A walking toy's gearbox, with its motor, hangs under a plastic deck, and this part holds it up. Measured from the output shaft's axis, the gearbox reaches 10.6 mm up and down and, with its lead, at most about 9.4 mm to each side where this part goes. The deck's top is 13.3 mm above the axis and the deck is 2 mm thick. Two slots through it, 21 mm from the axis toward the motor, are 8.25 mm long and run from 9 to 12.5 mm either side of the middle; rims around them leave room out to 13.4 mm and up to 16.2 mm. The gearbox and motor weigh 25 g, and a stalled motor adds 4.6 N at this place. A child fits the part from below by hand, without tools. We need 100,000 a year, for indoor use.

Two slots and a box between them suggest a U with a hook on each leg. I mould it in ABS and draw it along its width, so the hooks need no slides. It is 8 mm wide and 2.4 mm thick. The legs stand 20 mm apart inside, clear of the gearbox and its lead.

Each hook reaches 0.8 mm over the slot's outer edge, with 0.15 mm of play beneath it. To enter, a leg bends inward by 0.8 mm, and the slot leaves it 1 mm. Over 21.5 mm of free leg the strain is 1.5 × 2.4 × 0.8 / 21.5² = 0.6%, easy for ABS. The hook's outer side slopes, so pushing the strap up bends the legs by itself.

Under 4.9 N in mid-span, the bottom run sees 4.9 × 20 / 4 / 7.7 = 3 MPa. The corners are rounded, 2.5 mm inside, because the legs bend from there.

CAD program (FreeCAD, mm):

```python
"""Gearbox strap. Passes under the gearbox; its hooks catch on the deck, inside the rims of the deck's slots.

Z is measured up from the output shaft's axis; X = 0 is the strap's middle, 21 mm from that axis toward the motor."""

import math
import FreeCAD as App
import Part
from FreeCAD import Vector

DEEP_DRAFT = 0.6
ROD_AT = (7.6, 13.3)  # only the second figure is used here: the deck's top over the output shaft's axis
CASE_H = 21.2
DECK_Z = ROD_AT[1]
STRAP_W = 8
STRAP_T = 2.4
STRAP_Y = 10
STRAP_R = 2.5
STRAP_SLOT_Y = (9, 12.5)
STRAP_BARB = 0.8
STRAP_HOOK_H = 2.4
STRAP_PLAY = 0.15  # under and beside the hooks

bottom, out, catch = -CASE_H / 2, STRAP_Y + STRAP_T, DECK_Z + STRAP_PLAY


def section(x, inset):
    """The strap's outline at x, with every side moved into the material by inset."""
    barb, top = STRAP_SLOT_Y[1] + STRAP_BARB, catch + STRAP_HOOK_H
    bend_y, bend_z = STRAP_Y - STRAP_R, bottom + STRAP_R  # both bends share this centre
    lean = math.atan2(barb - (out - 0.2), top - (catch + 0.5))  # the hook's slope, from vertical

    right = [(bend_y, bottom - STRAP_T + inset),
             (out - inset, bend_z),
             (out - inset, catch + inset),
             (barb - inset, catch + inset),
             (barb - inset, catch + 0.5 - inset * math.tan(lean / 2)),
             (out - 0.2 - inset * math.tan(math.pi / 4 - lean / 2), top - inset),
             (STRAP_Y + inset, top - inset),
             (STRAP_Y + inset, bend_z),
             (bend_y, bottom - inset)]
    points = [Vector(x, y, z) for y, z in right] + [Vector(x, -y, z) for y, z in reversed(right)]

    outer = (STRAP_R + STRAP_T - inset) * math.sqrt(0.5)
    inner = (STRAP_R + inset) * math.sqrt(0.5)
    bends = {0: Vector(x, bend_y + outer, bend_z - outer),
             7: Vector(x, bend_y + inner, bend_z - inner),
             9: Vector(x, -bend_y - inner, bend_z - inner),
             16: Vector(x, -bend_y - outer, bend_z - outer)}

    edges = []
    for i, start in enumerate(points):
        end = points[(i + 1) % len(points)]
        if i in bends:
            edges.append(Part.Arc(start, bends[i], end).toShape())
        else:
            edges.append(Part.LineSegment(start, end).toShape())
    return Part.Wire(edges)


draft = STRAP_W / 2 * math.tan(math.radians(DEEP_DRAFT))
strap = Part.makeLoft([section(-STRAP_W / 2, draft), section(0, 0), section(STRAP_W / 2, draft)], True, True)

result = strap
Part.show(result)
```
